Design the back half of a toy robot's head. The datum is the neck's axis; heights are from the floor.

The front half meets it in the upright plane through that axis. Half widths there: 13.2 mm at 220.3 high, 17.8 at 228, 20.1 at 246, 17.2 at 256 and 6.5 at 263. The front has four 4.3 mm bosses for 2 mm tapping screws: at ±9.5 wide and 229 high, ending 8.5 mm ahead of the plane, and at ±10.8 and 254, ending 3 mm ahead.

The neck post is 9 mm across, with a 13 mm flange whose underside is at 222.95. A rubber ring of 1.5 mm cord under the flange wants about 1.1 mm of height. A lug on the flange reaches 9 mm back, where it is 5 mm wide; toward the post it widens by 30° on each side. The head may turn 30° each way.

Ear caps, 20.4 mm across and fixed to the front, have 4.2 mm pegs in the joint. They sit 20.1 mm each side of the middle at 238.5, and their axes point outward and 6° down. A crest's tab, 6 mm wide, enters 1.6 mm behind the joint on top. A child may pull the head with 50 N. 200,000 a year.

I mould this half in ABS with a 1.5 mm wall, pulled straight back from the joint, so that a plain two-plate tool makes it.

The floor closes round the back of the neck with half of a 9.25 mm hole. The post's flange overlaps its edge by 1.9 mm, so a pull on the head bears on the floor and not on a snap. The floor's upper face leaves the ring about 1.1 mm, which squeezes it by a quarter and holds the head where it is turned.

Two ribs, 6.7 mm each side of the middle, meet the lug at 30° and protect the wires in the neck.

Screws enter from behind, out of sight. Their wells run on past the joint to the front's bosses and take each boss 1 mm deep, which lines the halves up.

The ear seats are almost flat here, because this half must slide out from under caps that stay on the front. The peg holes and the crest's slot are open to the joint, so they need no side cores.

CAD program (FreeCAD, mm):

```python
"""Head rear."""

import math

import FreeCAD as App
import Part
from FreeCAD import Vector

NECK_TURN = 30
WALL = 1.5
DRAFT, BOSS_DRAFT = 1.5, 0.7
SEAM = 0.05  # each rim stands this far off the parting, so that the bosses take the screws' pull
REACH = 45  # bosses and ribs are drawn so far, and end in the wall
CLEAR_HOLE, COUNTERBORE = 2.3, 4.4
BOSS, HEAD_BOSS, BOSS_FLOOR, BOSS_NEST = 4.3, 6.7, 1.4, 1
PEG_PLAY = 0.08  # the room for the cement of trim pieces' pegs
PIVOT_PLAY = 0.25

# z, half width, front depth, back depth, exponent of the oval
HEAD = ((220.3, 13.2, 22.3, 15, 2.3), (223, 15.6, 24.3, 19, 2.4), (228, 17.8, 25, 23.2, 2.5), (233, 18.9, 24.9, 26, 2.55), (240, 19.8, 24.7, 28.3, 2.55), (246, 20.1, 24.3, 28.8, 2.5),
        (251, 19.6, 22.9, 27.5, 2.4), (256, 17.2, 19.4, 24, 2.35), (260, 13, 13.8, 18.3, 2.3), (263, 6.5, 6, 9.5, 2.3))
HEAD_FORM = [(z, -w, w, back, n) for z, w, front, back, n in HEAD]
CREST_TAB = (3, 1.6)
EAR_AT, EAR_R, EAR_TILT, EAR_PEG = (20.1, 238.5), 10.2, 6, 4.2
HEAD_SCREWS = ((-9.5, 229, -8.5), (9.5, 229, -8.5), (-10.8, 254, -3), (10.8, 254, -3))  # x, z, where the bosses meet
NECK_D = 9
NECK_LUG = (2.5, 9)  # half width, reach


def half_outline(row):
    """The corners (along the parting, along the pull) of a row's half section."""
    _, v0, v1, h, n = row
    turns = [math.radians(t) for t in (0, 9, 27, 48, 69, 90, 111, 132, 153, 171, 180)]
    grow = (1, 1.008, 1.017, 1.022, 1.02, 1.014, 1.02, 1.022, 1.017, 1.008, 1)
    corners = []
    for t, g in zip(turns, grow):
        r = g * (abs(math.cos(t)) ** n + math.sin(t) ** n) ** (-1 / n)
        c, s = math.cos(t) * r, math.sin(t) * r
        corners.append(((v0 + v1) / 2 - (v1 - v0) / 2 * c * (1 - 0.05 * s), h * s))
    return corners


def through(rows, count):
    """So many rows at even steps, on curves that pass through the given ones and never overshoot them."""
    steps = [math.hypot(b[0] - a[0], max(abs(v - u) for u, v in zip(a[1:4], b[1:4]))) for a, b in zip(rows, rows[1:])]
    rates = [[(v - u) / h for u, v in zip(a, b)] for a, b, h in zip(rows, rows[1:], steps)]
    slopes = [rates[0], *([2 * p * q / (p + q) if p * q > 0 else 0 for p, q in zip(a, b)] for a, b in zip(rates, rates[1:])), rates[-1]]
    starts, out = [0], []
    for step in steps:
        starts.append(starts[-1] + step)
    for i in range(count):
        s = i * starts[-1] / (count - 1)
        k = max(j for j in range(len(steps)) if starts[j] <= s)
        t, h = (s - starts[k]) / steps[k], steps[k]
        out.append([(1 + 2 * t) * (1 - t) ** 2 * a + t * (1 - t) ** 2 * h * p + t * t * (3 - 2 * t) * b + t * t * (t - 1) * h * q
                    for a, b, p, q in zip(rows[k], rows[k + 1], slopes[k], slopes[k + 1])])
    return out


def inset(nets, wall):
    """Sections (level, corners) moved in by a wall's thickness, square to the skin."""
    out = []
    for k, (level, corners) in enumerate(nets):
        moved, n = [], len(corners)
        points = [Vector(v, u, 0) for v, u in corners]
        for j, p in enumerate(points):
            sides = [(points[i + 1] - points[i]).normalize() for i in (j - 1, j) if 0 <= i < n - 1]
            way = Vector(sides[0].y + sides[-1].y, -sides[0].x - sides[-1].x, 0).normalize()
            if len(sides) == 1:
                way = Vector(math.copysign(1, way.x), 0, 0)
            slopes = [math.hypot(1, (Vector(near[j][0], near[j][1], 0) - p).dot(way) / (at - level))
                      for at, near in nets[max(k - 1, 0):k] + nets[k + 1:k + 2]]
            q = p + way * (wall * min(sum(slopes) / len(slopes), 3) / abs(way.cross(sides[0]).z))
            moved.append((q.x, q.y))
        out.append((level, moved))
    return out


def between(nets, low, high):
    """The sections from one level to another; the outermost are moved there."""
    def at(level):
        k = min(max(sum(n[0] <= level for n in nets) - 1, 0), len(nets) - 2)
        t = min(max((level - nets[k][0]) / (nets[k + 1][0] - nets[k][0]), -0.3), 1.3)
        return level, [(a + (c - a) * t, b + (d - b) * t) for (a, b), (c, d) in zip(nets[k][1], nets[k + 1][1])]
    return [at(low), *(n for n in nets if low + 0.3 < n[0] < high - 0.3), at(high)]


def smooth_curve(poles):
    """One smooth curve along a polygon."""
    n = len(poles)
    curve = Part.BSplineCurve()
    curve.buildFromPolesMultsKnots(poles, [4] + [1] * (n - 4) + [4], [float(k) for k in range(n - 2)], False, 3)
    return curve.toShape()


def spot(pull, u, v, z):
    """The point u along the pull, v along the parting and z high."""
    return Vector(*{"x": (u, v, z), "y": (v, u, z)}[pull])


def beyond(shape, y):
    """The part of a shape that lies behind the parting, from y on."""
    return shape.common(Part.makeBox(100, 100, 100, Vector(-50, y, 200)))


def skin(wall=0):
    """The rear half of the head. With a wall: the room inside it."""
    rows = through(HEAD_FORM, 3 * len(HEAD_FORM))
    nets = [(r[0], half_outline(r)) for r in rows]
    if wall:
        nets = between(inset(nets, wall), nets[0][0] + wall, nets[-1][0] - wall)
        flat_rows = [(z, c[0][0], c[-1][0], c[len(c) // 2][1], *(v for p in c for v in p)) for z, c in nets]
        nets = [(r[0], list(zip(r[4::2], r[5::2]))) for r in through(flat_rows, len(rows))]
    wires = []
    for level, corners in nets:
        tilt = math.tan(math.radians(DRAFT)) * (1 - 2 * (level - nets[0][0]) / (nets[-1][0] - nets[0][0]))  # draft on both ends
        ends = [(p[0] - (q[0] - p[0]) / q[1], -1) for p, q in (corners[:2], corners[:-3:-1])]
        points = [Vector(v, u, level + tilt * u) for v, u in (ends[0], *corners[1:-1], ends[1])]
        wires.append(Part.Wire([smooth_curve(points), Part.LineSegment(points[-1], points[0]).toShape()]))
    return beyond(Part.makeLoft(wires, True, False, False, 8), -0.5 if wall else SEAM)


def rib(x0, x1, z0, z1, tip):
    """A rib from its tip to the wall."""
    wide = (REACH - tip) * math.tan(math.radians(BOSS_DRAFT))
    return Part.makeWedge(x0, tip, z0, z0 - wide, x0 - wide, x1, REACH, z1, z1 + wide, x1 + wide)


def turned(profile, pull, at=(0, 0)):
    """A profile (radius, along the pull), turned about the pull through a place (along the parting, high)."""
    points = [spot(pull, u, at[0], at[1] + r) for r, u in profile]
    face = Part.Face(Part.makePolygon(points + points[:1]))
    return face.revolve(spot(pull, 0, at[0], at[1]), spot(pull, 1, 0, 0), 360)


def both_sides(*shapes):
    """Shapes on the robot's left, with their mirror images."""
    return [twin for shape in shapes for twin in (shape, shape.mirror(Vector(0, 0, 0), Vector(1, 0, 0)))]


def inside(features, core):
    """Bosses and ribs, ended in the middle of the wall."""
    return [solid for feature in features for solid in feature.common(core).Solids]


def head_boss(joint):
    """The well for a screw's head. A joint is (along the parting, high, where the bosses meet)."""
    start, r, lead = joint[2] - BOSS_NEST, HEAD_BOSS / 2, 0.2
    wide = r + (REACH - start) * math.tan(math.radians(BOSS_DRAFT))
    return turned(((0, start), (r - lead, start), (r, start + lead), (wide, REACH), (0, REACH)), "y", joint)


def head_hole(joint):
    """The socket that pilots the other half's boss, the screw's hole, and the room for its head and the driver."""
    meet, r = joint[2], BOSS / 2 + 0.1
    return turned(((0, meet - BOSS_NEST - 0.1), (r + 0.3, meet - BOSS_NEST - 0.1), (r, meet - BOSS_NEST + 0.3), (r, meet), (CLEAR_HOLE / 2, meet), (CLEAR_HOLE / 2, meet + BOSS_FLOOR),
                   (COUNTERBORE / 2, meet + BOSS_FLOOR), (COUNTERBORE / 2 + (REACH - meet) * math.tan(math.radians(BOSS_DRAFT)), REACH), (0, REACH)), "y", joint)


def ear_place(side):
    """The seat of the ear on that side (1 or -1 along x)."""
    return App.Placement(Vector(side * EAR_AT[0], 0, EAR_AT[1]), App.Rotation(Vector(0, 1, 0), side * EAR_TILT))


EAR_DISH = math.tan(math.radians(DRAFT))  # the rear seat is flat enough to slide out from under the ear


def head_core():
    """The room to the middle of the wall, and all that lies behind the rim."""
    return skin(WALL / 2).fuse(Part.makeBox(100, 50, 100, Vector(-50, SEAM - 50, 200)))


def ear_peg_hole(side):
    """The hole for an ear's peg, with the cylinder's seam turned away from the head."""
    hole = Part.makeCylinder((EAR_PEG + PEG_PLAY) / 2, 4.5, Vector(-3.5 * side, 0, 0), Vector(side, 0, 0))
    hole.rotate(Vector(0, 0, 0), Vector(1, 0, 0), 90 * side)
    return hole.transformed(ear_place(side).toMatrix())


def head_notches():
    """For the neck, the ears' pegs and the crests' tabs."""
    neck = Part.makeCylinder((NECK_D + PIVOT_PLAY) / 2, 6, Vector(0, 0, 217))
    half_width, depth = CREST_TAB[0] + 0.1, CREST_TAB[1] + 0.1
    tab = Part.makeBox(2 * half_width, 1 + depth, 6, Vector(-half_width, -1, 260))
    return [neck, ear_peg_hole(1), ear_peg_hole(-1), tab]


seat = EAR_R - 1
ear = turned(((0, -3), (seat, -3), (seat, -seat * EAR_DISH), (0, 0)), "x").transformed(ear_place(1).toMatrix())
head = skin().fuse(both_sides(beyond(ear, SEAM))).removeSplitter()
head = head.cut(skin(WALL)).removeSplitter()

stop = NECK_LUG[1] * math.sin(math.radians(NECK_TURN)) + NECK_LUG[0] * math.cos(math.radians(NECK_TURN)) + 0.05
bosses = [head_boss(joint) for joint in HEAD_SCREWS] + both_sides(rib(stop, stop + 2.4, 221, HEAD_SCREWS[0][1], 3.5))
head = head.fuse(inside(bosses, head_core())).removeSplitter()
for notch in head_notches():
    head = head.cut(notch)
head = head.removeSplitter()
head = head.cut([head_hole(joint) for joint in HEAD_SCREWS]).removeSplitter()

result = head
Part.show(result)
```
